The lift module's gear case stands on two supports, left and right, inside a welded steel frame. You are to design this support; it is used 50 times a year.

Datum: the rear wall's front face, and the module's middle. A cross wall closes the space 448 ahead. The 5 mm bottom plate has a large window that ends at y 170 and another that starts at y 245; the strip between carries you. The case's feet reach from y 130 to 180 and are held by M12 screws at y 158, 25 and 411 ahead. Its side walls, with their outer faces at y 130, hang 12 below the feet and can shift 2 towards you. The case is shifted and shimmed at assembly, so the screws need fixed threads. Two more M12 screws, at y 200, 26 and 305 ahead, are among the eight that hold the whole module to the base below. They come from above with 37 mm washers.

Drive torque loads each foot with up to 10 kN, up or down, reversing in every lift.

The foot screws lie over the bottom plate's window, where there is nothing to screw into. The support therefore has to hold their threads itself. I take 15 mm S355 plate, which gives M12 a thread of 1.25 diameters, and tap it once it is welded in.

The plate is 448 long and fills the space between the walls. Welded to both and to the strip below, it passes the reversing foot loads into the frame. Across, it runs from y 140 to 220. The inner edge reaches 30 mm over the window, stays 8 clear of the case's wall at its full shift and lies under most of each foot; the screw is only 12 mm past the strip's edge, so the plate barely bends. The outer edge fully supports the washers at y 200, which end at 218.5. They begin at 181.5, and a rear foot shifted by the full 2 ends at 182; so the rear washer is set outward by its 0.5 play on the screw, and at 219 still ends on the plate.

Those two screws get clear holes of 13.5, so that they clamp bearer, bottom plate and base together. The outline is laser-cut, and the same piece turned over serves the other side.

The model, in FreeCAD:

```python
"""Bearer. Carries the gear case; two of the screws that hold the module on the base pass through it.

Drawn for the left side: the rear wall's front face is at x = -686, the module's middle at y = 0, and the plate's mid-thickness at z = 0."""

import FreeCAD as App
import Part
from FreeCAD import Vector

SIDES = (-1, 1)  # right, left
CLEAR = {3: 3.4, 4: 4.5, 5: 5.5, 6: 6.6, 8: 9, 10: 11, 12: 13.5, 16: 17.5}  # ISO 273, medium


def both(*values):
    return [sign * value for value in values for sign in SIDES]


def grid(us, vs):
    return [(u, v) for u in us for v in vs]


BEARER_BOLTS = grid((-381, -660), both(200))
LONG_BARS_X = (-745, -235, 343)
SHORT_BAR_X = 685
CROSS_WALLS_X = (*LONG_BARS_X[1:], SHORT_BAR_X)
CROSS_WALL_T = 6
REAR_WALL_X = -686
GEAR_CASE_X = (-683, -253)
BEARER_Y = (140, 220)
BEARER_T = 15
GEAR_FOOT = (44, 50, 20)
GEAR_FEET_AT = grid((GEAR_CASE_X[0] + GEAR_FOOT[0] / 2, GEAR_CASE_X[1] - GEAR_FOOT[0] / 2), both(158))


def holes(points, diameter):
    return [Part.makeCylinder(diameter / 2, BEARER_T + 2, Vector(x, y, -BEARER_T / 2 - 1)) for x, y in points]


bearer = Part.makeBox(
    CROSS_WALLS_X[0] - CROSS_WALL_T / 2 - REAR_WALL_X,
    BEARER_Y[1] - BEARER_Y[0],
    BEARER_T,
    Vector(REAR_WALL_X, BEARER_Y[0], -BEARER_T / 2),
)
bearer = bearer.cut(holes(BEARER_BOLTS[1::2], CLEAR[12]) + holes(GEAR_FEET_AT[1::2], 12))

result = bearer
Part.show(result)
```
